A mains-powered bench microplate reader needs the upper half of its housing. x runs right and y back from its centre, z up from the bench (mm).

- Base rim at z 70, three joined rectangles: x −290 to 141, y −189 to 151; x ±269, y 17 to 195; x −181 to 290, y −195 to 152. Its lip, 2.5 high, ends 2.2 inside this outline.
- Base posts for M4 screws: (−274,−160) and (−274,130) at z 150; (276,−175) and (276,130) at z 70.
- Keypad and cuvette lid seat: 300 x 115 from x −184, tilted 20°, front edge at y −175, z 172. Lid hinge pin: y −72, z 214.
- Keypad: x −183.5 to 23 on that seat, held by four 2.9 mm tapping screws from below. Its board, 160 x 64, hangs in an opening in the cover.
- Cuvette well below: 66 x 72 inside, centred at (69.75,−125).
- Drawer leaves rightward, underside z 96, through a 124 x 37 port spigot centred at y −75.5, z 110.5. Its flap hinges at z 90, opening past level. The port's frame is held by four M3 screws, at y −142.5 and −8.5, z 81.5 and 126.
- Spills, 70% ethanol.
- 600 a year.

The cover has to join a stepped base, a tilted console and a drawer shelf, and keep spills out. I mould it in one piece from flame-retardant ABS, since it encloses mains parts. Walls are 4 mm, with 2° of draft.

Screws enter from below into M4 inserts, so none of their holes faces a spill. A rebate takes the base's lip with 0.5 mm to spare and leaves 1.7 mm of wall outside it.

The shelf lies at z 85, 11 mm under the drawer. Toward the port it falls to 74.5, so the flap can drop past level and a spill must rise about 17 mm to reach the window. That window clears the spigot by at least 0.4 mm a side. The port's two lower screw holes go through the wall at z 81.5, and their lower edge is only 5 mm above the foot of the fall. A pool there can seep in along dry threads, so I set those two screws in neutral silicone, afresh each time they are driven.

The cuvette opening is about 62 x 70 mm, smaller than the well, so drips from its edge land inside.

The keypad's opening has no rim, and its right edge lies only 2 mm inside the keypad's, so a spill that runs between keypad and lid can creep in under a keypad laid dry. The keypad's four 3.4 mm screw holes pierce the seat too, and the keypad is hollow below, so it meets the seat only at its rim. I therefore bed it in neutral silicone: an unbroken 1 mm bead under the whole rim, which also encloses three of the holes, and a ring round the fourth, under the lid's hinge at x 27.5. A thicker bead would squeeze out against the lid, which is 1 mm away. To take the keypad off, the silicone has to be cut, and the keypad goes back on a fresh bead.

Slides form the drawer window and the lid's hinge eye. The keypad's screw holes stand square to the slope, at 20° to the mould's pull, so they are drilled.

The model, in CadQuery:

```python
"""Cover."""

import math
import cadquery as cq


def sin(angle): return math.sin(math.radians(angle))


def cos(angle): return math.cos(math.radians(angle))


def tan(angle): return math.tan(math.radians(angle))


def row(middle, pitch, count): return [middle + pitch * (i - (count - 1) / 2) for i in range(count)]


CLEAR = 3.4
WALL, DRAFT, SEAM_Z, CORNER_R, EDGE_R = 4, 2, 70, 7, 3
HALF_WIDTH, HALF_DEPTH = 290, 195
MAIN_RIGHT, MAIN_FRONT, MAIN_BACK, MAIN_TOP = 141, -189, 151, 182
SLOPE, SLOPE_Z, SLOPE_LENGTH = 20, 169.5, 136
HUMP_HALF, HUMP_FRONT, HUMP_TOP = 269, 17, 172
SHELF_TOP, SHELF_BACK, BEAD_LEFT, BEAD_R = 85, 152, -181, 15
RAMP_RIGHT, RAMP_LOW, RAMP_HIGH = 268, 74.5, 84
GROOVE_PITCH, GROOVE_DEPTH = 11.3, 0.8
PRY_NOTCHES, PRY_NOTCH = row(6, 151, 2), (27, 1.5)  # in the seam at the left
LABEL_DEPTH, LOGO, BADGE = 0.4, (-273, -198, 104, 125), (-272, -212, 12.5, 23)
COVER_POSTS = [(-274, -160, 150), (-274, 130, 150), (276, -175, SEAM_Z), (276, 130, SEAM_Z)]
LIP_H = 2.5
LIP_T = 1.8
INSERT = (5, 8)
CONSOLE_Y = MAIN_FRONT + (SLOPE_Z - SEAM_Z) * tan(DRAFT)
CONSOLE = cq.Plane((0, CONSOLE_Y, SLOPE_Z), (1, 0, 0), (0, -sin(SLOPE), cos(SLOPE)))
ARCH_FRONT = 12
ARCH_BACK = 126
SEAT = -1.5
BEZEL_LEFT = -183.5
LID_LEFT = 24
LID_RIGHT = 115.5
PANEL_OUTLINE = [(-142, 32), (18, 32), (18, 68), (-10, 68), (-10, 96), (-142, 96)]
HINGE_S = 122
HINGE_H = 2.8
KNUCKLE_R = 4
KNUCKLE_W = 15.5
HINGE_PIN = (3, 20)
BEZEL_SCREWS = [(-166, 47), (-166, 91), (8, 88), (LID_LEFT + 3.5, HINGE_S)]
LID_MID = (LID_LEFT + LID_RIGHT) / 2
EYE_D = HINGE_PIN[0] + 0.3
CUVETTE_AT = (LID_MID, -125)
CUVETTE_OPENING = (63, 71)
PORT_Y = -75.5
PORT_Z = 90
PORT_HALF = 74.5
PORT_T = 2
MOUTH = (120, 33)
MOUTH_Z = 20.5
PORT_SCREWS = [(-67, -8.5), (67, -8.5)]  # the lower two, set in neutral silicone
SUNK_SCREWS = [(-67, 36), (67, 36)]
PORT_INSERT = (4, 4)
PORT = cq.Plane((MAIN_RIGHT - (PORT_Z - SEAM_Z) * tan(DRAFT), PORT_Y, PORT_Z), (0, 1, 0), (cos(DRAFT), 0, sin(DRAFT)))


def rounded(width, height, r):
    return cq.Sketch().rect(width, height).vertices().fillet(r)


def between(x0, x1):
    """All the room between two drafted flanks, which stand at x0 and x1 at the seam."""
    low, high = -20 * tan(DRAFT), 160 * tan(DRAFT)
    return (
        cq.Workplane("XZ", origin=(0, HALF_DEPTH + 50, 0))
        .polyline([(x0 + low, SEAM_Z - 20), (x1 - low, SEAM_Z - 20), (x1 - high, SEAM_Z + 160), (x0 + high, SEAM_Z + 160)])
        .close()
        .extrude(2 * (HALF_DEPTH + 50))
    )


def hull(outline, x0, x1, inset, radii):
    """A drafted body between x0 and x1 from its side view above the seam; inset gives the room inside."""
    foot = [(outline[-1][0] + 10 * tan(DRAFT), SEAM_Z - 10), (outline[0][0] - 10 * tan(DRAFT), SEAM_Z - 10)]
    side = cq.Workplane("YZ", origin=(-HALF_WIDTH - 10, 0, 0)).polyline((outline[1:-1] + foot)[::-1]).close()
    if inset:
        side = side.offset2D(-inset, "intersection")
    body = side.extrude(2 * (HALF_WIDTH + 10))
    for (y, z), r in zip(outline[1:-1], radii):
        corner = body.edges(cq.selectors.NearestToPointSelector((0, y, z)))
        body = corner.fillet(abs(r - inset) if r < 0 else max(r - inset, 2))
    body = body.intersect(between(x0 + inset, x1 - inset))
    for flank in ("<X", ">X"):
        rim = body.faces(flank).edges().filter(lambda e: e.Center().z > SEAM_Z - 5)
        body = rim.fillet(1 if inset else EDGE_R)
    above = cq.Workplane("XY", origin=(0, 0, SEAM_Z)).box(700, 500, 200, centered=(True, True, False))
    return body.intersect(above)


def flat_top(y0, y1, top):
    lean = (top - SEAM_Z) * tan(DRAFT)
    return [(y0, SEAM_Z), (y0 + lean, top), (y1 - lean, top), (y1, SEAM_Z)]


def shelf(top, inset, r):
    """The low shelf, which runs out as a bead along the front."""
    x0, x1 = BEAD_LEFT + inset, HALF_WIDTH + 40 - inset
    y0, y1 = -HALF_DEPTH + inset, SHELF_BACK - inset
    body = (
        cq.Workplane("XY", origin=((x0 + x1) / 2, (y0 + y1) / 2, SEAM_Z))
        .placeSketch(rounded(x1 - x0, y1 - y0, BEAD_R - inset))
        .extrude(top - inset - SEAM_Z, taper=DRAFT)
        .faces(">Z").edges().fillet(r - inset)
        .intersect(between(-HALF_WIDTH, HALF_WIDTH - inset))
    )
    rim = body.faces(">X").edges().filter(lambda e: e.Center().z > SEAM_Z + 1)
    return rim.fillet(1 if inset else EDGE_R)


def cover_body(inset):
    peak = CONSOLE.toWorldCoords((0, SLOPE_LENGTH, 0)).toTuple()[1:]
    main = ([(MAIN_FRONT, SEAM_Z), (CONSOLE_Y, SLOPE_Z), peak, (peak[0] + (peak[1] - MAIN_TOP) * tan(SLOPE), MAIN_TOP)]
            + flat_top(MAIN_FRONT, MAIN_BACK, MAIN_TOP)[2:])
    fall = math.degrees(math.atan2(RAMP_HIGH - RAMP_LOW, RAMP_RIGHT - MAIN_RIGHT))
    x0, x1 = -WALL - 2, RAMP_RIGHT - MAIN_RIGHT + inset
    width = 2 * (PORT_HALF + 1 + inset)
    flare = 2 * 16 * tan(8)
    ramp = (
        cq.Workplane(cq.Plane((MAIN_RIGHT, PORT_Y, RAMP_LOW - inset), (cos(fall), 0, sin(fall)), (-sin(fall), 0, cos(fall))))
        .center((x0 + x1) / 2, 0)
        .rect(x1 - x0, width)
        .workplane(offset=16)
        .rect(x1 - x0 + flare, width + flare)
        .loft(ruled=True)
    )
    return (
        shelf(SHELF_TOP, inset, CORNER_R)
        .cut(ramp)
        .union(hull(main, -HALF_WIDTH, MAIN_RIGHT, inset, (CORNER_R, 5, -1.5, CORNER_R)))
        .union(hull(flat_top(HUMP_FRONT, HALF_DEPTH, HUMP_TOP), -HUMP_HALF, HUMP_HALF, inset, (CORNER_R, CORNER_R)))
    )


def rebate(room, width, height):
    """The outline of the room at the seam, grown by width."""
    edges = [
        e if e.geomType() == "LINE" else cq.Edge.makeThreePointArc(e.startPoint(), e.positionAt(0.5), e.endPoint())
        for e in room.faces("<Z").edges().vals()
    ]
    outline = cq.Wire.assembleEdges(edges).offset2D(width, "intersection")[0]
    return cq.Workplane(obj=cq.Solid.extrudeLinear(outline, [], cq.Vector(0, 0, height)))


def sunk(x0, x1, y0, y1, depth):
    """A rectangle on the console's slope, sunk along the mould's pull."""
    front, back = [CONSOLE.toWorldCoords((0, y, -depth)).toTuple()[1:] for y in (y0, y1)]
    return (
        cq.Workplane("YZ", origin=(x0, 0, 0))
        .polyline([front, back, (back[0], back[1] + 20), (front[0], front[1] + 20)])
        .close()
        .extrude(x1 - x0)
    )


def on_console(body):
    return body.rotate((0, 0, 0), (1, 0, 0), SLOPE).translate((0, CONSOLE_Y, SLOPE_Z))


def fixed_knuckle(x0, x1):
    """Round on top, and drafted in front to the cover's pull."""
    top = HINGE_H + KNUCKLE_R
    toe = HINGE_S - KNUCKLE_R / cos(SLOPE + DRAFT) - (HINGE_H - SEAT) * tan(SLOPE + DRAFT)
    knuckle = (
        cq.Workplane("YZ", origin=(x0 - 1, 0, 0))
        .polyline([(toe, SEAT), (HINGE_S + KNUCKLE_R, SEAT), (HINGE_S + KNUCKLE_R - 0.2, top), (toe + (top - SEAT) * tan(SLOPE + DRAFT), top)])
        .close()
        .extrude(x1 - x0 + 2)
    )
    knuckle = knuckle.edges("|X and >Z").edges("<Y").fillet(KNUCKLE_R)
    knuckle = knuckle.edges("|X and >Z").edges(">Y").fillet(KNUCKLE_R - 0.3)
    lean = (top - SEAT) * tan(1)
    front = (
        cq.Workplane("XZ", origin=(0, HINGE_S + 20, 0))
        .polyline([(x0, SEAT), (x1, SEAT), (x1 - lean, top), (x0 + lean, top)])
        .close()
        .extrude(40)
    )
    return knuckle.intersect(front)


def pin_hole(x0, x1, d):
    return cq.Workplane("YZ", origin=(x0, HINGE_S, HINGE_H)).circle(d / 2).extrude(x1 - x0)


def cover_outside():
    grooves = (
        cq.Workplane("XY", origin=(0, MAIN_BACK, HUMP_TOP - GROOVE_DEPTH))
        .rarray(GROOVE_PITCH, 1, 45, 1)
        .box(2, HALF_DEPTH - MAIN_BACK, 2, centered=(True, False, False))
    )
    cover = cover_body(0).cut(grooves)
    for label in (LOGO, BADGE):
        cover = cover.cut(sunk(*label, LABEL_DEPTH))
    cover = cover.cut(sunk(BEZEL_LEFT - 0.5, LID_RIGHT + 0.5, ARCH_FRONT - 1, ARCH_BACK + 0.4, -SEAT))
    return cover.union(on_console(fixed_knuckle(LID_RIGHT - KNUCKLE_W, LID_RIGHT)))


def port_window(reach):
    """The drawer's window, from inside the wall out to reach."""
    width, height = MOUTH[0] + 2 * PORT_T + 0.8, MOUTH[1] + 2 * PORT_T + 0.8
    depth = reach + WALL + 0.2
    flare = depth * tan(DRAFT + 1)
    return (
        cq.Workplane(PORT)
        .workplane(offset=-WALL - 0.2)
        .center(0, MOUTH_Z)
        .placeSketch(
            rounded(width, height, 2),
            rounded(width + 2 * flare, height + 2 * flare, 2 + flare).moved(cq.Location((0, 0, depth))),
        )
        .loft()
    )


room = cover_body(WALL)
cover = cover_outside().cut(room).cut(rebate(room, LIP_T + 0.5, LIP_H + 0.5))

for y in PRY_NOTCHES:
    notch = cq.Workplane("XY", origin=(-HALF_WIDTH, y, SEAM_Z)).rect(2 * WALL, PRY_NOTCH[0]).extrude(PRY_NOTCH[1], taper=DRAFT)
    cover = cover.cut(notch)

for x, y, z in COVER_POSTS:
    ceiling = min(SLOPE_Z + (y - CONSOLE_Y) * tan(SLOPE), MAIN_TOP) - WALL if x < 0 else SHELF_TOP - WALL
    foot = cq.Vector(x, y, z)
    cover = (
        cover.union(cq.Workplane(obj=cq.Solid.makeCone(10 / 2, 10.8 / 2, ceiling + 2 - z, foot)))
        .cut(cq.Workplane(obj=cq.Solid.makeCone(4.4 / 2, 3.8 / 2, ceiling - 1 - z, foot)))
        .cut(cq.Workplane(obj=cq.Solid.makeCylinder(INSERT[0] / 2, INSERT[1] + 0.5, foot)))
    )

# The panel's opening is 3 wider all round; the keypad over it is bedded in a 1 mm bead of neutral silicone
left, front = PANEL_OUTLINE[0]
opening = [(x + (3 if x > left else -3), y + (3 if y > front else -3)) for x, y in PANEL_OUTLINE]
cover = (
    cover.cut(cq.Workplane(CONSOLE).workplane(offset=-WALL - 1).polyline(opening).close().extrude(50, taper=1))
    .cut(cq.Workplane("XY", origin=(*CUVETTE_AT, SLOPE_Z - 10)).placeSketch(rounded(*CUVETTE_OPENING, 3)).extrude(50, taper=1))
)

cover = cover.cut(port_window(2))
cover = cover.cut(on_console(pin_hole(LID_RIGHT - KNUCKLE_W - 1, LID_RIGHT + 1, EYE_D)))

bezel_holes = cq.Workplane(CONSOLE).workplane(offset=SEAT).pushPoints(BEZEL_SCREWS).circle(CLEAR / 2).extrude(-WALL)
port_holes = (
    cq.Workplane(PORT)
    .workplane(offset=-WALL - 0.1)
    .pushPoints(PORT_SCREWS + SUNK_SCREWS)
    .circle(PORT_INSERT[0] / 2)
    .extrude(WALL + 0.2)
)
cover = cover.cut(bezel_holes).cut(port_holes)

result = cover
```
